- Job: carries the rating data of an industrial robot arm, where a fitter can read it. The data need a field of at least 65 × 45 mm.
- Place: a flat, painted, upright iron wall, 35 mm thick, above a window in it. Datum: the middle of the window's top edge. The plate's centre lies 30 mm above the datum and 2 mm ahead of it.
- Room: the window's edge lies below. The wall's rear edge rises forward at 42° and passes through a point 50 mm behind and 46.5 mm above the datum. Both edges are rounded by 3 mm. A hub stands out of the wall from 55 mm ahead.
- Loads: none but wiping and the arm's own movement.
- Environment: indoors, 0 to 45 °C, splashes, mild detergent.
- Number: 400 a year.

The plate carries no load, so it only has to stay flat, readable and attached. I use 0.8 mm aluminium 5052, which won't rust if its paint is scratched. At 400 a year, laser cutting gives the outline and holes without a tool; the plate is then deburred and painted.

It measures 84 × 52 mm. Below, that leaves 4 mm to the window's edge. The upper rear corner is the tight spot: with its 2 mm radius it stays about half a millimetre inside the sloping edge, and overhangs the rounding there. The rest lies on the flat.

Four Ø2.2 holes on 77 × 45 mm take 2 mm drive studs, hammered into the wall. They need no thread and don't work loose like small screws. Between the studs' heads about 73 mm of width stays free over the full height, more than the data need.

CAD program (OpenSCAD, mm):

```openscad
// Rating plate. The origin is the middle of its back, which lies on the wall
// 30 mm above the brief's datum and 2 mm ahead of it.
// x points ahead, y up and z out of the wall.

$fn = 96;

rating_plate = [84, 52, 0.8];
rating_holes = [77, 45];
corner_r = 2;
hole_r = 1.1;

module rounded_rectangle(size, r) {
    offset(r = r)
        square([size[0] - 2 * r, size[1] - 2 * r], center = true);
}

linear_extrude(height = rating_plate[2])
    difference() {
        rounded_rectangle(rating_plate, corner_r);
        for (x = [-1, 1], y = [-1, 1])
            translate([x * rating_holes[0] / 2, y * rating_holes[1] / 2])
                circle(r = hole_r);
    }
```
